Base of a robot hand's thumb, on the palm's flank at x 33.5. Datum: x outward, y to the wrist, z up; mm.

- Palm: M2.5 screw along x at y 6.2, z 7.7; two from below at x 29.6, y 23.5 and 35.5, through a tray whose underside is z 5.5. The plate under the tray is cut out there, from x 25.8 outward and y 17.8 to 40. Steel sleeves, 4 diameter, take the preload.
- Swing pin: 4 diameter, along y from 10.5 to 37, its ends chamfered by 0.3, at x 48.8, z 0.7; retaining grooves, 2.15 wide and 2.9 in diameter at the root, at y 13 and 33.5.
- On it: two pulleys, flange 9.2, about y 17.3; the thumb's hub, 11 diameter, y 19.6 to 28.8, with a lug of 9.5 radius at its rear.
- The thumb swings from 24.5 to 112.5° below level; stop it there.
- The thumb's cradle, on the hub's arm, spans y 9 to 30.5 and begins 7.4 from the swing axis; it must clear the block over the whole swing.
- Two idlers, flange 10.3, on a 4 mm pin at x 42.4, z 9, about y 17.3.
- Two tendon strands, 0.6 diameter, leave the palm at y 15.8 and 18.8, z 13.8, and run over the idlers and under the swing pulleys to the thumb.
- A 1.5 mm elastic cord to the thumb, near y 22, ends here.
- Load: 210 N per swing pulley.
- Room: x to 58, z to 40.
- 60 yearly.

Rooms for hub, lug, pulleys and idlers open in different directions, so the block is printed from PA12 powder and its pin holes are reamed.

The swing pin is held on both sides of the moving parts. Beside the groove, the front wall bears on only 2.1 mm of it. If that wall took both pulleys' load alone, it would see 420 / (4 × 2.1) = 50 MPa, about the limit of PA12, so it needs a load test. Two small screws pass through the pin's grooves and keep it in.

The swing pulleys are ball bearings with a static rating of 141 N. A tug that makes the motor's brake slip puts 210 N on each, 1.5 times as much, and can dent their races. After such a tug, check that they turn smoothly, and replace them if they don't.

The faces of the hub's room are the stops: the lug meets one with the thumb open, and the hub's arm the other with it shut. The idlers go in by a slanted slot from the palm's side, which the palm then closes.

The elastic cord runs through a 2.2 mm bore at 45° to a 4.5 mm pocket for its knot. A foot reaches under the tray for the two lower screws.

The front face has an L-shaped slot, a small hole and a flute.

The part in FreeCAD (millimetres):

```python
"""Thumb block."""

import math
import FreeCAD as App
import Part
from FreeCAD import Vector

SLEEVE_D = 4
SLEEVE_COUNTERBORE = 5.5
PRINTED_PLAY = 0.2
TIP_PULLEY = dict(bore=4, d=9, width=2.5, flange=10.3, flange_t=0.6)  # F684, in the fingertips and as the thumb's idlers: static rating 227 N; at most 182 N at the motor's peak pull
SMALL_PULLEY = dict(bore=4, d=8, width=2, flange=9.2, flange_t=0.6)  # MF84, on the swing pin: static rating 141 N; 136 N at the motor's peak pull, and 210 N when a tug makes the motor's brake slip
CORD_HOLE = 2.2
PRESS, REAM_STOCK = 0.03, 0.02  # a pin's interference; what a printed hole leaves for the reamer
PLATE_TOP = 5.5
RIGHT = 33.5
FOOT_SCREWS, CASE_SEAT = [(29.6, 23.5), (29.6, 35.5)], 4
SWING_AT = (48.8, 0.7)
SWING_ANGLE = 50.5
SWING_RANGE = (-26, 62)
BLOCK_OUT, BLOCK_FRONT, BLOCK_CORNER, BLOCK_REAR, BLOCK_EAVE, BLOCK_RIDGE = 55.7, 2, 9.8, 39.8, 26, 36.4
HUB_R = 5.5
HUB_FROM = 19.6
HUB_TO = 28.8
SWING_PIN = 4
SWING_PIN_FROM = 10.5
LUG_R, LUG_WIDTH, LUG_T = 9.5, 5, 4  # at the hub's rear end: the open thumb's stop
KEEPERS, KEEPER_X, KEEPER_SEAT = (13, 33.5), 51.5, 6.5
BLOCK_SCREW, BLOCK_HOLE, BLOCK_HOLE_D, BLOCK_HOLE_TO = (38, 6.2, 7.7), (41.6, 12.1), 2, 9.2  # the y at which the small hole ends
THUMB_IDLER = (42.4, 9)
THUMB_PIN_FROM = 11.3
THUMB_CORD_Y = 17.3
FOOT = (26, 18)
IDLER_WAY, IDLER_WAY_LENGTH = 163, 15  # the slot by which the idlers go in from the palm's side: its angle and its length
BLOCK_HEEL, BLOCK_KEEL, BLOCK_GABLE, BLOCK_EDGE, GABLE_BLEND, KEEL_BLEND = -3, 42.4, 17, 0.7, 2.5, 20
KEEPER_BORE, KEEPER_PILOT, KEEPER_DEPTH = 5.2, 1.8, 10
BLOCK_SLOT = [((1.1, 2.3), (3, 16.4), 0.6), ((2.3, 12.5), (15, 16.4), 1.5)]
FLUTE_AT, FLUTE_R, FLUTE_SLANT = (15.5, 11.8), 2, 7
HUB_ROOM = [(BLOCK_OUT + 1, -9), (BLOCK_OUT + 1, 16.3), (47, 16.3), (47, 5)]
SWING_ROOM = [(38, -9), (53.7, -9), (53.7, SWING_AT[1]), SWING_AT, (47.8, 6.8), THUMB_IDLER]
SWING_CORD_Y, SWING_CORD_RISE, SWING_CORD_BORE, KNOT_POCKET = 22, 45, 15, 4.5
CRADLE_ROOM = (7.5, 32.5)  # from y, to y
GUARD_GAP = 0.25

X, Y, Z = Vector(1, 0, 0), Vector(0, 1, 0), Vector(0, 0, 1)


def polar(r, angle, x=0, y=0):
    return x + r * math.cos(math.radians(angle)), y + r * math.sin(math.radians(angle))


def lines(*points):
    """The straight edges of a side view through the points (x, z)."""
    corners = [Vector(px, 0, pz) for px, pz in points]
    return [Part.LineSegment(a, b).toShape() for a, b in zip(corners, corners[1:])]


def arc(*points):
    """The arc of a side view through three points (x, z)."""
    return [Part.Arc(*[Vector(px, 0, pz) for px, pz in points]).toShape()]


def side(edges, y, amount):
    """A side view at y, extruded toward -y."""
    profile = Part.Face(Part.Wire(edges))
    profile.translate(Vector(0, y, 0))
    return profile.extrude(Vector(0, -amount, 0))


def along_y(radius, start, end, at):
    """A cylinder along y at (x, z)."""
    return Part.makeCylinder(radius, end - start, Vector(at[0], start, at[1]), Y)


def cut_below(a, b, c):
    """The plane through three corners, looking up."""
    normal = (b - a).cross(c - a)
    return App.Placement(a, App.Rotation(Z, normal if normal.z > 0 else -normal))


def above(plane):
    """All that lies on the outer side of a plane."""
    return Part.makeBox(200, 200, 100, Vector(-100, -100, 0)).transformed(plane.toMatrix())


def sleeve_seat(at, axis, length):
    """The counterbore and the hole for a sleeve; the floor under its flange is at the point, and looks along the axis."""
    r = (SLEEVE_D - PRESS - REAM_STOCK) / 2
    hole = Part.makeCylinder(r, length, at - axis * length, axis)
    return hole.fuse(Part.makeCylinder(SLEEVE_COUNTERBORE / 2, BLOCK_OUT - RIGHT, at, axis))


(x, z), r = SWING_AT, BLOCK_OUT - SWING_AT[0]
slant = Vector(BLOCK_OUT - RIGHT, BLOCK_CORNER - BLOCK_FRONT, 0)
face = App.Placement(
    Vector(RIGHT, BLOCK_FRONT, 0),
    App.Rotation(Z, math.degrees(math.atan2(slant.y, slant.x))) * App.Rotation(X, 90),
)
gable = cut_below(Vector(RIGHT, BLOCK_FRONT, BLOCK_EAVE), Vector(BLOCK_OUT, BLOCK_CORNER, BLOCK_EAVE), Vector(RIGHT, BLOCK_GABLE, BLOCK_RIDGE))

keel_angle = math.degrees(math.atan2(BLOCK_HEEL - (z - r), BLOCK_KEEL - RIGHT))
keel_centre = (BLOCK_KEEL + KEEL_BLEND * math.tan(math.radians(keel_angle / 2)), z - r + KEEL_BLEND)
keel = [polar(KEEL_BLEND, -90 - turn, *keel_centre) for turn in (0, keel_angle / 2, keel_angle)]
block = side(
    lines((x, z - r), keel[0])
    + arc(*keel)
    + lines(keel[2], (RIGHT, BLOCK_HEEL), (RIGHT, BLOCK_RIDGE), (BLOCK_OUT, BLOCK_EAVE), (BLOCK_OUT, z))
    + arc((BLOCK_OUT, z), polar(r, -45, x, z), (x, z - r)),
    BLOCK_REAR,
    BLOCK_REAR,
)
for plane in (face, gable):
    block = block.cut(above(plane))
gable_middle = Vector(RIGHT, (BLOCK_FRONT + BLOCK_GABLE) / 2, (BLOCK_EAVE + BLOCK_RIDGE) / 2)
block = block.makeFillet(GABLE_BLEND, [min(block.Edges, key=lambda e: (e.CenterOfMass - gable_middle).Length)])
block = block.makeFillet(BLOCK_EDGE, [e for e in block.Edges if e.CenterOfMass.x > RIGHT + GABLE_BLEND + 1 and e.CenterOfMass.z > z + 1])

# The foot under the tray
foot = side(
    lines((FOOT[0], 0), (RIGHT, BLOCK_HEEL), (RIGHT, PLATE_TOP), (FOOT[0], PLATE_TOP), (FOOT[0], 0)),
    BLOCK_REAR,
    BLOCK_REAR - FOOT[1],
)
block = block.fuse(foot).removeSplitter()

# Room for the thumb's cradle at the end of the swing, for its hub and the pulleys
end = -SWING_ANGLE - SWING_RANGE[1] - 2
touch, under = polar(r, end, x, z), HUB_ROOM[0][1]
block = block.cut(side(
    lines(touch, polar(x - RIGHT + 1, end - 90, *touch), (RIGHT - 3, under), (x, under), (x, z - r))
    + arc((x, z - r), polar(r, (end - 90) / 2, x, z), touch),
    CRADLE_ROOM[1],
    CRADLE_ROOM[1] - CRADLE_ROOM[0],
))

opened, shut = [-SWING_ANGLE - swing for swing in SWING_RANGE]
heel = polar(HUB_R, shut - 90, x, z)  # the shut thumb's stop, on which the hub's arm lies
hub_rear = HUB_TO + PRINTED_PLAY
block = block.cut(side(
    lines(*HUB_ROOM, heel, polar(2 * r, shut, *heel), HUB_ROOM[0]),
    hub_rear,
    HUB_TO - HUB_FROM + 2 * PRINTED_PLAY,
))
block = block.cut(along_y(HUB_R + 0.3, HUB_FROM - PRINTED_PLAY, hub_rear, SWING_AT))

lug_room = LUG_T + 2 * PRINTED_PLAY
stop = Part.makeBox(3 * LUG_R, lug_room, 2 * LUG_R, Vector(-1.5 * LUG_R, 0, -LUG_WIDTH / 2))  # the open thumb's stop, which the lug meets
stop = stop.transformed(App.Placement(Vector(x, hub_rear - lug_room, z), App.Rotation(-Y, opened)).toMatrix())
block = block.cut(along_y(LUG_R + 0.6, hub_rear - lug_room, hub_rear, SWING_AT).common(stop))

half = SMALL_PULLEY["width"] + PRINTED_PLAY
block = block.cut(along_y(SMALL_PULLEY["flange"] / 2 + GUARD_GAP, THUMB_CORD_Y - half, THUMB_CORD_Y + half, SWING_AT))
block = block.cut(side(lines(*SWING_ROOM, SWING_ROOM[0]), THUMB_CORD_Y + half, 2 * half))

half = TIP_PULLEY["width"] + PRINTED_PLAY
way_r = TIP_PULLEY["flange"] / 2 + GUARD_GAP
way_end = polar(IDLER_WAY_LENGTH, IDLER_WAY, *THUMB_IDLER)
inner = [polar(way_r, IDLER_WAY + turn, *THUMB_IDLER) for turn in (90, 180, 270)]
outer = [polar(way_r, IDLER_WAY + turn, *way_end) for turn in (-90, 0, 90)]
block = block.cut(side(
    arc(*inner) + lines(inner[2], outer[0]) + arc(*outer) + lines(outer[2], inner[0]),
    THUMB_CORD_Y + half,
    2 * half,
))

# The swing cord's bore, and the pocket for its knot
cord = Vector(*polar(1, 180 - SWING_CORD_RISE), 0)
cord = Vector(cord.x, 0, cord.y)
knot_seat = Vector(HUB_ROOM[2][0], SWING_CORD_Y, HUB_ROOM[2][1]) + cord * SWING_CORD_BORE  # in the block, looking out of its pocket
block = block.cut(Part.makeCylinder(CORD_HOLE / 2, SWING_CORD_BORE + CORD_HOLE, knot_seat, -cord))
block = block.cut(Part.makeCylinder(KNOT_POCKET / 2, 2 * KNOT_POCKET, knot_seat, cord))

# Holes for the two pins and the five screws
block = block.cut(along_y(SWING_PIN / 2, -1, BLOCK_REAR + 1, SWING_AT))
block = block.cut(along_y(SWING_PIN / 2 + 0.5, 0, SWING_PIN_FROM, SWING_AT))
block = block.cut(along_y((TIP_PULLEY["bore"] - PRESS - REAM_STOCK) / 2, THUMB_PIN_FROM, BLOCK_REAR, THUMB_IDLER))
block = block.cut(along_y(TIP_PULLEY["bore"] / 2 + PRINTED_PLAY, HUB_TO - LUG_T, BLOCK_REAR, THUMB_IDLER))
for y in KEEPERS:
    seat = Vector(KEEPER_X, y, KEEPER_SEAT)
    block = block.cut(Part.makeCylinder(KEEPER_BORE / 2, BLOCK_RIDGE, seat))
    block = block.cut(Part.makeCylinder(KEEPER_PILOT / 2, KEEPER_DEPTH, seat, -Z))
block = block.cut(sleeve_seat(Vector(*BLOCK_SCREW), X, BLOCK_SCREW[0] - RIGHT))
for at in FOOT_SCREWS:
    block = block.cut(sleeve_seat(Vector(*at, CASE_SEAT), -Z, PLATE_TOP - CASE_SEAT))

# The small hole, the slot and the flute on its front
block = block.cut(along_y(BLOCK_HOLE_D / 2, 0, BLOCK_HOLE_TO, BLOCK_HOLE))
for (start, end), (bottom, top), depth in BLOCK_SLOT:
    slot = Part.makeBox(end - start, top - bottom, depth, Vector(start, bottom, -depth))
    block = block.cut(slot.transformed(face.toMatrix()))
flute_axis = App.Rotation(Y, 90 + FLUTE_SLANT).multVec(Z)
flute = Part.makeCylinder(FLUTE_R, slant.Length - FLUTE_AT[0] + 1, Vector(*FLUTE_AT, FLUTE_R), flute_axis)
block = block.cut(flute.transformed(face.toMatrix()))

result = block.removeSplitter()
Part.show(result)
```
